Please design the bearing seat that a 10 mm steel caster ball rubs against as a robot car drives at up to 0.46 m/s.

Heights are from the ball's centre. The seat sits inside a cup with a bore of 5.15 mm radius, widening to 5.25 mm at 8 mm up and then to a lead-in. A circuit board closes the cup at 8.4 mm. The cup has two opposite windows, 3.1 mm square and centred 4.9 mm up, cut through its wall. The seat goes in from above, after the ball, and has to hold both in the cup before the cup meets the board. Hard presses on the car push the ball up with 21 N. Dust from floors will get in, and nobody will oil it. One per car, 10,000 a year.

Dry sliding on steel points to acetal, which is also springy enough for snap arms. It is injection moulded.

The hollow for the ball has a 5.17 mm radius, centred 0.15 mm low. It is wider than the ball, which therefore bears only at its crown and cannot wedge. The seat's top lies flat against the board at 8.4 mm, so the 21 N goes through the seat's body and not through the snaps.

Two curved arms, 1 mm thick, end in barbs that catch 0.47 mm deep in the windows. From its root to the near edge of its barb an arm is about 5.4 mm long. Bending it 0.47 mm there strains it by 1.5 × 1 × 0.47 / 5.4² = 2.4%, which acetal takes for a single assembly. The slot behind each arm sets the barb's height. The barb runs on for another 2.1 mm, so its tip swings in by about 0.47 + 2.1 × 1.5 × 0.47 / 5.4 = 0.74 mm. The slot is 0.9 mm wide at the arm's top and, with its draft, 0.8 mm at the barb's foot, so the tip clears the inner wall. A barb 0.3 mm higher would swing its tip by 0.77 + 2.1 × 1.5 × 0.77 / 5.4 = 1.2 mm and strike that wall before it cleared the bore. The ball limits how far down the arms can reach. As the barbs reach the windows, the seat is still 0.1 mm high, and the ball can sink 0.38 mm at most, onto the cup's lip. If an arm reached down to the seat's lower face, its inner edge, 4.38 mm out, would then be 2.6 + 0.1 + 0.38 = 3.08 mm above the ball's centre, where the ball's radius is √(5² − 3.08²) = 3.94 mm. That would leave 0.44 mm for a swing of 0.74 mm. So the arms are cut away below 3.6 mm, level with the foot of their barbs: the ball's radius there is 2.9 mm, and the arm's inner face swings in only to 3.4 mm. The barbs are ramped below, so the seat pushes straight in.

The model, in FreeCAD:

```python
"""Caster seat."""

import math

import FreeCAD as App
import Part
from FreeCAD import Vector

pcb_t = 1.6
draft_angle = 1
tyre_d = 44
axle_z = tyre_d / 2
motor_h = 10
under_z = axle_z + motor_h / 2
pillar_h = 12
line_z = under_z - pillar_h - pcb_t
window_w = 3
window_z = 4.9
ball_d = 10
ball_play = 0.15
seat_z = 2.6
seat_recess = 1.3
seat_recess_r = 2.3
latch_t, latch_gap, latch_tip, latch_root, barb_h, barb_l, barb_land, barb_play = 1, 0.9, 13, 80, 0.55, 2.7, 1.3, 0.1  # the seat's snap arms; tip and root are angles from a window
latch_z = window_z + window_w / 2 - barb_play
caster_top = line_z - ball_d / 2

origin, x_axis, z_axis = Vector(0, 0, 0), Vector(1, 0, 0), Vector(0, 0, 1)


def spin(points, start, angle):
    """Revolve a profile of (radius, z) points about Z, from the angle start."""
    points = [Vector(x, 0, z) for x, z in points]
    face = Part.Face(Part.makePolygon(points + points[:1]))
    return face.revolve(origin, z_axis, angle).rotated(origin, z_axis, start)


def sector(r_in, r_out, start, end, z, amount, taper):
    """A ring sector from z to z + amount, whose walls all lean inwards by taper."""
    grow = -abs(amount) * math.tan(math.radians(taper))
    ring = spin([(r_in, z), (r_out, z), (r_out + grow, z + amount), (r_in - grow, z + amount)], start - 10, end - start + 20)
    lean = -taper if amount > 0 else taper
    size = 20
    for angle, tilt, y in ((start, lean, 0), (end, -lean, -size)):
        side = Part.makeBox(2 * size, size, 2 * size, Vector(-size, y, -size))
        place = App.Placement(Vector(0, 0, z), App.Rotation(z_axis, angle) * App.Rotation(x_axis, tilt))
        ring = ring.common(side.transformed(place.toMatrix()))
    return ring


def latch_relief():
    """What frees one snap arm of the caster seat: the room over and under it, and the slot behind it and round its tip."""
    r = ball_d / 2 + ball_play
    slot_r, clear = r - latch_t - latch_gap, -2 * latch_tip
    return [
        sector(slot_r, r + 1, clear, latch_root, latch_z, caster_top - latch_z + 0.5, -draft_angle),
        sector(slot_r, r - latch_t, clear, latch_root, latch_z, seat_z - latch_z, draft_angle),
        sector(slot_r + latch_gap / 2, r + 1, clear, -latch_tip, latch_z, seat_z - latch_z, draft_angle),
        # the arm ends level with its barb's foot, so that it swings in over the ball
        sector(slot_r, r + 1, clear, latch_root, latch_z - barb_l, seat_z - latch_z + barb_l - 0.5, -draft_angle),
    ]


r = ball_d / 2 + ball_play
# the seam lies in the gap at an arm's tip
seat = spin([(0, seat_z), (r - 0.4, seat_z), (r - 0.1, seat_z + 0.4), (r, caster_top), (seat_recess_r, caster_top), (seat_recess_r - 0.3, caster_top - seat_recess), (0, caster_top - seat_recess)], -1.5 * latch_tip, 360)
# wider than the ball, which bears on its crown and cannot wedge
seat = seat.cut(Part.makeSphere(r + 0.02, Vector(0, 0, -ball_play)))

# it snaps into a window of the cup, so that ball and seat stay in when the caster is off
barb = spin([(r - latch_t / 2, latch_z - barb_l), (r - 0.15, latch_z - barb_l), (r + barb_h - 0.03, latch_z - barb_land), (r + barb_h, latch_z), (r - latch_t / 2, latch_z)], -latch_tip, 2 * latch_tip)
relief = latch_relief()
for turn in (0, 180):
    seat = seat.fuse(barb.rotated(origin, z_axis, turn))
for turn in (0, 180):
    for room in relief:
        seat = seat.cut(room.rotated(origin, z_axis, turn))

result = seat.removeSplitter()
Part.show(result)
```
